- Forms the chamber of a vane air motor on a drum mixer. A plate closes each end.
- Datum: the shaft's axis, at mid height. The steel rotor is 49.91 mm across and 36.01 mm long, and turns clockwise from above at 1,725 rpm.
- Four phenolic vanes rub on the chamber's wall. The rotor clears it by 0.045 mm at +x, and the vanes move out 7 mm toward −x.
- End gaps: 0.045 mm each, with a 0.05 mm film under each plate.
- The plates are 86 mm across, centred at x = −3.5. Each has six M6 screws on a 71 mm circle, from 0°, and 5 mm pins at 150° and 270°.
- 1/4 NPT fittings enter along x, with faces at x = 40: inlet at y = −22, exhaust at y = 22.
- Both plates take inlet air through 4 mm grooves at x = 23, y = −22.
- 7 bar, oil mist inside, wet outside. 1,000 a year.

Grey iron stands up to the rubbing vanes, and expands about as little as the steel rotor, which the 0.045 mm gaps need. I sand cast the ring with its two port bosses, then machine it, grind the faces and hone the bore.

The wall stands 25 mm from the shaft at +x and 32 mm opposite, so the bore is 57 mm, 3.5 mm off centre. The height is 36.01 + 0.09 − 0.10 = 36.00 mm.

The ring's wall is 14.5 mm thick at the faces. That leaves 4 mm of iron between the M6 threads and the bore.

Air enters and leaves through two crescents in the bore. They are 8 mm wide, so each vane still rides on 14 mm of wall above and below. On the working side some 140° of wall lies between them, seen from the shaft. The vanes are 90° apart, so one always separates inlet from exhaust.

A 4 mm hole crosses the inlet passage and feeds both plates.

The model, in build123d:

```python
"""Motor body. Iron ring about the offset bore, with the inlet boss at -y and the exhaust at +y; the origin is on the shaft, at mid height."""

from math import radians, tan
from build123d import *

DRAFT = 1.5
STOCK = 2
LEAN = tan(radians(DRAFT))
LEAD_IN = 0.3                           # chamfer at the mouth of tapped and reamed holes
M6 = (6, 1)
NPT_QUARTER = (13.7, 1.411)             # 1/4-18 NPT, over the pipe
PORT_THREAD = (13.55, NPT_QUARTER[1])   # 1/4-18 NPSC (ASME B1.20.1), the straight pipe thread that takes an NPT end with sealant
MOTOR_D = 86
BODY_H = 36
BORE_D = 57
OFFSET = 3.5
BOLT_CIRCLE = 71
BOLTS = 6
BOLT_THREAD = (M6[0], 11.5, 5, 14.5, LEAD_IN)                     # thread, its depth, tap drill, its depth
DOWEL_D = 5
DOWEL_FIT = 0.01
DOWEL_PLAY = 0.02
DOWEL_ANGLES = (270, 150)                                         # round and diamond pin, clear of the ports and crescents
DOWEL_SEAT = (DOWEL_D + DOWEL_PLAY, 6.5, 4.8, 7.2, LEAD_IN)       # in the plates: reamer, its depth, drill, its depth
DOWEL_HOLE = (DOWEL_D - DOWEL_FIT, *DOWEL_SEAT[1:])               # in the body
PORT_Y, PORT_FACE, PORT_BOSS_D, PORT_BLEND, PORT_DEPTH, PASSAGE_D = 22, 40, 26, 6, 10, 8
PORT_EDGE_R = 5                         # cast round on the bosses' ends
PORT_DRILL = 11.9
PORT_HOLE = (PORT_THREAD[0], PORT_DEPTH + 2.2, PORT_DRILL, PORT_DEPTH + 4.5, LEAD_IN)  # thread, its depth, tap drill, its depth
PASSAGE_L = 28
POCKET_D, POCKET_W = 45, 8
POCKETS = [(-42, 1.5), (85, 4.5)]       # inlet and exhaust crescents in the bore: angle, depth
FEED_AT, FEED_D = (23, -PORT_Y), 4      # drilling from the inlet passage to both plates, and the width of their grooves
UP = (Align.CENTER, Align.CENTER, Align.MIN)


def outline(points, plane=Plane.XZ):
    """A face through (u, v) or (u, v, corner radius); on XZ it is a half section to revolve about Z."""
    face = Face(Wire.make_polygon([p[:2] for p in points]))
    for u, v, r in (p for p in points if len(p) == 3):
        face = face.fillet_2d(r, [face.vertices().sort_by_distance((u, v, 0))[0]])
    return plane * (face if face.normal_at().Z > 0 else -face)


def blind_hole(d, depth, core=None, core_depth=None, lead_in=0):
    """A drilled hole down from z = 0 with its point; with core, a thread or reamed length of d and the drilled hole below it."""
    r, end = (core or d) / 2, core_depth or depth
    mouth = [(d / 2 + lead_in, 0)] if lead_in else []
    steps = [(d / 2, -depth), (r, -depth)] if core else []
    return Solid.revolve(outline([(0, 0), *mouth, (d / 2, -lead_in), *steps, (r, -end), (0, -end - 0.6 * r)]), 360, Axis.Z)


BOLT_PLACES = [Vector(polar(BOLT_CIRCLE / 2, k * 360 / BOLTS)) - (OFFSET, 0) for k in range(BOLTS)]
DOWEL_PLACES = [Vector(polar(BOLT_CIRCLE / 2, angle)) - (OFFSET, 0) for angle in DOWEL_ANGLES]
POCKET_PLACES = [polar((BORE_D - POCKET_D) / 2 + depth, angle) for angle, depth in POCKETS]


def motor_body_casting():
    """Parted at mid height, through the port bosses; the bore leaves its own sand."""
    half, r, bore, pad = BODY_H / 2 + STOCK, (MOTOR_D + BODY_H * LEAN) / 2, BORE_D / 2 - STOCK, PORT_FACE + STOCK
    lean = half * LEAN
    with BuildPart() as casting:
        with Locations((-OFFSET, 0)):
            Cone(r + lean, r - lean, 2 * half, rotation=(0, 0, 180))
        with Locations((0, PORT_Y), (0, -PORT_Y)):
            Cylinder(PORT_BOSS_D / 2, pad + 8, rotation=(0, 90, 0), align=UP)
        fillet(casting.edges(Select.NEW), PORT_BLEND)
        split(bisect_by=Plane((pad, 0, 0), z_dir=(-1, 0, -LEAN)))
        fillet(casting.faces().filter_by(GeomType.PLANE).sort_by(Axis.X)[-2:].edges(), PORT_EDGE_R)
        with Locations((-OFFSET, 0)):
            Cone(bore - 2 * lean, bore, 2 * half, mode=Mode.SUBTRACT)
        split(bisect_by=Plane.XY)
        mirror(about=Plane.XY)
    return casting.part


with BuildPart() as body:
    add(motor_body_casting())
    with Locations((PORT_FACE, 0)):
        Box(2 * MOTOR_D, 2 * MOTOR_D, BODY_H, align=(Align.MAX, Align.CENTER, Align.CENTER), mode=Mode.INTERSECT)
    with Locations((-OFFSET, 0)):
        Hole(BORE_D / 2)
        with Locations(*POCKET_PLACES):
            Cylinder(POCKET_D / 2, POCKET_W, mode=Mode.SUBTRACT)
    with Locations(*[Pos(PORT_FACE, y) * Rot(0, 90, 0) for y in (PORT_Y, -PORT_Y)]):
        add(blind_hole(*PORT_HOLE), mode=Mode.SUBTRACT)
        add(blind_hole(PASSAGE_D, PASSAGE_L), mode=Mode.SUBTRACT)
    # Screw and dowel holes in both faces
    for z, flip in ((BODY_H / 2, 0), (-BODY_H / 2, 180)):
        for places, hole in ((BOLT_PLACES, BOLT_THREAD), (DOWEL_PLACES, DOWEL_HOLE)):
            with Locations((0, 0, z)), Locations(*places), Locations(Rot(flip, 0, 0)):
                add(blind_hole(*hole), mode=Mode.SUBTRACT)
    # Inlet air goes up and down to the plates' grooves
    with Locations(FEED_AT):
        Hole(FEED_D / 2)

result = body.part
```
